Upright wall inside a scrubbing robot, between the water tank and the electronics. It also holds up the front of the top plate. 3,000 a year.

Heights from the floor, widths from the middle plane, depths from the wall's front face.
- It stands on a steel shelf, top at 409.
- The top plate's underside is at 870. Its M5 screws come down at ±80, 20 mm ahead of the front face.
- An electronics box, about 5 kg, lies flat on the front face. Four M4 posts hold it at ±160, heights 450 and 740. From its floor 26 nuts, 7.9 mm across, stand out 2 mm toward you, placed as on the box drawing.
- The front cover plugs into rubber grommets that need 12 mm holes at ±239, height 696.
- The tank starts 8 mm behind the front face.
- Covers leave ±255 up to height 710 and ±222 at 850.

Expect damp air and the jolts of door sills.

Everything here fastens to one flat sheet, so I use 5 mm S235, laser cut, bent and welded to the shelf. The box's 5 kg would allow thinner steel. Five millimetres give the M5 and M4 holes enough thread to be tapped straight into the plate, without loose nuts beside the tank, and still leave 3 mm to the tank.

At the top, two tabs 50 mm wide fold forward and end level with the top plate's underside, with a tapped hole at ±80. Folding forward keeps them off the tank. Two short bends are also easier to hold in line than one across the full width.

The box has to lie flat for its posts to clamp it, so each of its 26 nuts gets a 10 mm hole to sink into. The wall is 502 mm wide up to 710 mm and narrows above that with the covers. It is powder coated with the frame after welding.

The model, in CadQuery:

```python
"""Bulkhead. z is the height from the floor and x the width from the middle plane. The front face lies at y = -168 and looks toward -y."""

import math
import cadquery as cq

SIDES = (1, -1)
PEG_HOLE = 12
FRAME_T = 5
SHELF_Z, TOP_Z = 404, 870
SHELF_TOP = SHELF_Z + FRAME_T
BULKHEAD_Y = -168
RISER_Y = -188
BOX_Z = 595
BOX_POST = (160, 145)
MODULES = {"Computer": ((-82, 85), (136, 96, 36)), "Converter": ((-122, -5), (56, 50, 26)), "Safety relay": ((-38, -5), (56, 44, 30)), "Inertial unit": ((36, -5), (36, 36, 16)),
           "Router": ((116, -5), (70, 46, 22)), "Wheel driver": ((-102, -82), (100, 70, 34)), "Brush driver": ((102, -82), (100, 70, 34)),
           "Contactor": ((0, -49), (44, 36, 32)), "Fuse holder": ((0, -137), (70, 34, 32))}
CONTACTOR_PITCH = 44


def paired(points):
    """The points, and their mirror images across the middle plane."""
    return [(s * x, y) for s in SIDES for x, y in points]


SHELL_PEGS = paired([(239, 696)])


def on(parents, places):
    """The places, repeated on each parent."""
    return [(px + x, py + y) for px, py in parents for x, y in places]


def grid_of(wide, long):
    return [(a * wide / 2, b * long / 2) for a in SIDES for b in (SIDES if long else (0,))]


def module_holes(size):
    return grid_of(size[0] + 12, size[1] - 20 if size[1] > 60 else 0)


TOP_FRONT_SCREWS = paired([(80, RISER_Y)])
BOX_POSTS = grid_of(2 * BOX_POST[0], 2 * BOX_POST[1])
MODULE_PLACES = {name: [(x, y - k * CONTACTOR_PITCH) for k in range(2 if name == "Contactor" else 1)] for name, ((x, y), _) in MODULES.items()}
MODULE_SCREWS = [hole for name, (_, size) in MODULES.items() for hole in on(MODULE_PLACES[name], module_holes(size))]


def bore(plane, points, d):
    """Pins for the holes through one sheet thickness, from the plane into the sheet."""
    return cq.Workplane(plane).pushPoints(points).circle(d / 2).extrude(-FRAME_T)


def flange(x, width, z, t, leg):
    """A bend and its straight leg, folded toward -y from the wall's top edge at z. It runs from x along the width."""
    bend_y = BULKHEAD_Y - t
    c = math.sqrt(0.5)
    return (
        cq.Workplane("YZ", origin=(x, 0, 0))
        .moveTo(BULKHEAD_Y, z)
        .threePointArc((bend_y + t * c, z + t * c), (bend_y, z + t))
        .lineTo(bend_y - leg, z + t)
        .lineTo(bend_y - leg, z + 2 * t)
        .lineTo(bend_y, z + 2 * t)
        .threePointArc((bend_y + 2 * t * c, z + 2 * t * c), (bend_y + 2 * t, z))
        .close()
        .extrude(width)
    )


def both_sides(points):
    return points + [(-x, y) for x, y in reversed(points)]


top = TOP_Z - 2 * FRAME_T
front = cq.Plane(origin=(0, BULKHEAD_Y, 0), xDir=(1, 0, 0), normal=(0, -1, 0))
top_face = cq.Plane(origin=(0, 0, TOP_Z), xDir=(1, 0, 0), normal=(0, 0, 1))

wall = (
    cq.Workplane(front)
    .polyline(both_sides([(251, SHELF_TOP), (251, 710), (212, top - 8), (105, top - 8), (105, top), (55, top), (55, top - 8)]))
    .close()
    .extrude(-FRAME_T)
)
for x in (55, -105):
    wall = wall.union(flange(x, 50, top, FRAME_T, 28))

wall = (
    wall.cut(bore(top_face, TOP_FRONT_SCREWS, 5))
    .cut(bore(front, on([(0, BOX_Z)], BOX_POSTS), 4))
    .cut(bore(front, on([(0, BOX_Z)], MODULE_SCREWS), 10))  # room for the box's clinch nuts
    .cut(bore(front, SHELL_PEGS, PEG_HOLE))
)

result = wall
```
